A video transmitter board has to stand on the deck of a quadcopter and stay cool: it gives off 4 W, and air should reach its underside.

Take the board's centre as origin, y rearward. The board is 28 x 27 mm with M2 holes on a 20 mm square. A ring of 5.6 mm round each hole is bare. Elsewhere parts hang down 0.5 mm, and a shield of 11 x 16 mm near the middle hangs down 1.3 mm. M2 screws rise from the deck through nuts 4.2 mm across that stand 1 mm high under each hole.

The same part should carry two battery leads, 3 mm thick and one on the other, along y = -16.1. They cross the deck's raw edge at x = 16. A 2.5 mm cable tie at x = 17.6 must hold them against tugs on the plug. Quantity: 1,000 a year.

Pillars, pockets and tongue all open straight up or down, so a plain two-part mould could form them. But that mould has to be paid for, and the pillars, 7 mm thick, would first need coring and draft. At 1,000 a year, laser-sintered PA12 makes it without tooling, and nylon stands the board's warmth.

Only four bosses touch the board. They are 4.6 mm across, inside the 5.6 mm bare rings, and 5 mm high. The corner pillars round them stop 1.2 mm lower, which clears the 0.5 mm parts by 0.7 mm. Between the pillars, channels 13 mm wide run both ways above a 1.2 mm floor, so air can cross under the board. The floor is open over 11 x 21 mm beneath the shield. Pockets of 4.5 mm under the bosses drop over the nuts and locate the tray.

The tongue reaches x = 20, past the deck's edge, with a 1.4 mm floor under the leads and a cheek behind them. A 0.8 mm lip at its end keeps the tie from slipping off.

The model, in CadQuery:

```python
"""Video tray. An open frame with four corner pillars, so that air crosses under the video board both ways, and a tongue for the battery leads.

The origin lies under the board's centre, on the deck. VIDEO_Y and SADDLE_Y count from the middle of the craft; their difference puts the leads at y = -16.1.
"""

import cadquery as cq

PRESS_NUT_D, PRESS_NUT_H = 4.2, 1
CORNERS = [(-1, -1), (1, -1), (1, 1), (-1, 1)]
VIDEO_Y = 21
VIDEO_W = 28
VIDEO_L = 27
VIDEO_PATTERN = 20
BOSS_D, BOSS_H = 4.6, 1.2  # all that touches the board
TRAY_H, TRAY_FLOOR, TRAY_CHANNEL, TRAY_OPENING_L, TRAY_R = 5, 1.2, 13, 21, 1.5
PRINTED_HOLE = 2.4
TIE_W = 2.5
POWER_D = 3
SADDLE_Y, SADDLE_END, SADDLE_W, SADDLE_T, SADDLE_LIP = 4.9, 20, 5.6, 1.4, 0.8  # the tray's tongue, which carries the battery leads over the plate's edge
SADDLE_CHEEK, SADDLE_TIE_X = 1.4, 17.6
FROM_BASE = (True, True, False)


def square(pattern, y):
    return [(a * pattern / 2, y + b * pattern / 2) for a, b in CORNERS]


high, back = TRAY_H - BOSS_H, SADDLE_Y + POWER_D / 2 - VIDEO_Y
rear = back + SADDLE_CHEEK

channels = cq.Workplane("XY", origin=(0, 0, TRAY_FLOOR))
opening = cq.Workplane("XY").box(TRAY_CHANNEL - 2, TRAY_OPENING_L, high, centered=FROM_BASE).edges("|Z").fillet(TRAY_R)
tray = (
    cq.Workplane("XY")
    .box(VIDEO_W, VIDEO_L, high, centered=FROM_BASE)
    .edges("|Z")
    .fillet(TRAY_R)
    .cut(channels.box(TRAY_CHANNEL, VIDEO_L, high, centered=FROM_BASE))
    .cut(channels.box(VIDEO_W, TRAY_CHANNEL, high, centered=FROM_BASE))
    .cut(opening)
)

# the tongue's floor, and its cheek behind the leads
tongue = (
    cq.Workplane("YZ", origin=(VIDEO_PATTERN / 2, 0, 0))
    .polyline([(rear - SADDLE_W, 0), (rear, 0), (rear, high), (back, high), (back, SADDLE_T), (rear - SADDLE_W, SADDLE_T)])
    .close()
    .extrude(SADDLE_END - VIDEO_PATTERN / 2)
    .faces(">X")
    .edges("|Y")
    .edges(">>Z[1]")
    .fillet(1)
)
lip_l = SADDLE_END - SADDLE_TIE_X - TIE_W / 2 - 0.1
lip = cq.Workplane("XY", origin=(SADDLE_END - lip_l, back, high)).box(lip_l, SADDLE_CHEEK, SADDLE_LIP, centered=False)  # keeps the tie on
tray = tray.union(tongue.union(lip))

corners = cq.Workplane("XY").pushPoints(square(VIDEO_PATTERN, 0))
tray = (
    tray.union(corners.circle(BOSS_D / 2).extrude(TRAY_H))
    .cut(corners.circle(PRESS_NUT_D / 2 + 0.15).extrude(PRESS_NUT_H + 0.2))  # located by the press nuts
    .cut(corners.circle(PRINTED_HOLE / 2).extrude(TRAY_H))
)

result = tray
```
